- Joins motor, reducer input, brake and encoder in a robot's wrist joint. Up to 4,800 rpm and 2.2 N m.
- Positions from the reducer end, in mm:
  - wave generator: bore 25, from 7 to 20, keyed 4 mm, held by a circlip
  - lip seal: 28 shaft, lip near 23
  - fixed ball bearing 30 x 42 x 7: from 30 to 37, taking thrust both ways
  - magnet ring: bore 40, from 44.5 to 64.5, bonded
  - sliding ball bearing 30 x 42 x 7: from 73 to 80
  - brake disc: bore 25, from 84 to 100, keyed 4 mm
  - encoder ring: bore 24, from 102 to 106
- A 15 mm cable tube, which turns slowly with the joint's output, passes through the middle. A 15 x 21 x 4 bearing sits between tube and shaft at the encoder end, and a seal of the same size at the reducer end.
- Grease at the reducer end only.
- Annual need: 400.

Seven things sit on one shaft with a tube through it, so the diameters step up from both ends and each part slides on without crossing a tighter seat. From the reducer end they run 25, 28, 30 and 33 mm, then a thin flange of 44 that the magnet ring is bonded against.

The fixed bearing is held between the 33 mm collar and a snap ring, which takes thrust both ways. The other one is pressed against a collar from the encoder end.

The seal's lip slides at π × 0.028 × 80 = 7 m/s. That calls for steel: 42CrMo4 hollow bar, turned, with the seal land hardened and the seats ground. The bore is 18 mm, 1.5 mm clear of the tube all round, and opens to 21 at both ends for bearing and seal.

Under the two keyways only 1 mm of wall is left. At 2.2 N m a key pushes with 2.2 / 0.0125 = 176 N, which that wall can bear.

The part in CadQuery (millimetres):

```python
"""Small motor shaft. z runs from the joint's output seam: the reducer end, from which the brief measures, is at z = 41."""

import cadquery as cq

LEAD = 0.5  # lead-in chamfer
PLAY = 0.03  # clearance of a pilot, taken off the spigot
BALL_GRIP = 0.015  # interference of a bearing ring
SNAP_RING, SNAP_GROOVE = 1.5, 1.6  # in front of that bearing's inner ring: thickness, and width of its groove
BOND = 0.06  # adhesive gap, on the diameter
PLATE_PILOT = 2
CAN_END = 10

front = 19  # length of the neck
register = 5  # how deep the roller bearing's outer ring stands in the housing
hub_rim = 3
gear_length = 37
wave_length = 13
tube_bearing = (15, 21, 4)  # 6702, and the lip seal of the same size
shaft_bore = 18
nose = 25 - PLAY  # seats of wave generator and brake disc
circlip = (23.9, 1.3)  # DIN 471: groove, its width
key = (4, 10, 2.5)  # DIN 6885 A: width, length, depth in the shaft
shaft_seal = (28, 40, 7)
ball = (30, 42, 7)  # 6806
snap_ring = (29.2, 34)  # groove, outside
plate = (87, 10, 4)  # motor plate: diameter, thickness, spigot
stator = (70, 51, 20)  # outside, bore, stack
winding = 5  # height of the end windings
seat = 40 - BOND  # of the rotor, on the shaft
rotor_stop = 1.5  # thickness of the shaft's flange
brake = (70, 19)
ring = 24 - BOND  # seat of the motor encoder ring

# heights of the stack above the seam
spline_top = front + register + hub_rim + gear_length
wave_top = spline_top - PLATE_PILOT - 1
wave_z = wave_top - wave_length
nose_z = wave_z - 7
groove_z = wave_z - circlip[1]
plate_top = spline_top + plate[1] + plate[2]
ball_z = plate_top - ball[2]
snap_z = ball_z - SNAP_GROOVE
journal_z = snap_z - SNAP_RING
rotor_z = plate_top + winding + 2.5
rotor_top = rotor_z + stator[2]
rear_ball_z = rotor_top + winding + 3.5
ball_top = rear_ball_z + ball[2]
brake_z = rear_ball_z + CAN_END
brake_top = brake_z + brake[1]
key_z = (wave_z + wave_length / 2, brake_z + brake[1] / 2 - 1)
shaft_top = brake_top + 4

land, journal = shaft_seal[0], ball[0] + BALL_GRIP
recess, deep = tube_bearing[1] - BALL_GRIP, tube_bearing[2]
collar = ball[0] + 3


def outline(corners):
    """Corners (diameter, z) or (diameter, z, chamfer) of a closed half section, as points (radius, z)."""
    plain, points = [cq.Vector(c[0] / 2, c[1]) for c in corners], []
    for k, corner in enumerate(corners):
        beside = (plain[k - 1], plain[(k + 1) % len(plain)])
        ends = [plain[k] + (p - plain[k]).normalized() * corner[2] for p in beside] if len(corner) > 2 else [plain[k]]
        points += [(p.x, p.y) for p in ends]
    return points


motor_shaft_section = [
    (recess, nose_z, 0.3), (nose, nose_z, LEAD),
    (nose, groove_z), (circlip[0], groove_z), (circlip[0], wave_z), (nose, wave_z),
    (nose, wave_top), (land, wave_top, LEAD), (land, journal_z), (journal, journal_z, 0.3),
    (journal, snap_z), (snap_ring[0], snap_z), (snap_ring[0], ball_z), (journal, ball_z),
    (journal, plate_top), (collar, plate_top),
    (collar, rotor_z - rotor_stop), (seat + 4, rotor_z - rotor_stop, 0.3), (seat + 4, rotor_z, 0.3), (seat, rotor_z),
    (seat, rotor_top, LEAD), (collar, rotor_top),
    (collar, rear_ball_z), (journal, rear_ball_z), (journal, ball_top, LEAD), (nose, ball_top),
    (nose, brake_top, 0.3), (ring, brake_top), (ring, shaft_top, 0.3), (recess, shaft_top, 0.3),
    (recess, shaft_top - deep), (shaft_bore, shaft_top - deep),
    (shaft_bore, nose_z + deep), (recess, nose_z + deep),
]

# Hollow shaft for wave generator, rotor, brake disc and encoder ring.
shaft = (
    cq.Workplane("XZ")
    .polyline(outline(motor_shaft_section))
    .close()
    .revolve(360, (0, 0, 0), (0, 1, 0))
)

# The keyways, from their floor outward.
keyways = (
    cq.Workplane("YZ", origin=(nose / 2 - key[2], 0, 0))
    .pushPoints([(0, z) for z in key_z])
    .slot2D(key[1], key[0], 90)
    .extrude(key[2] + 1)
)

result = shaft.cut(keyways)
```
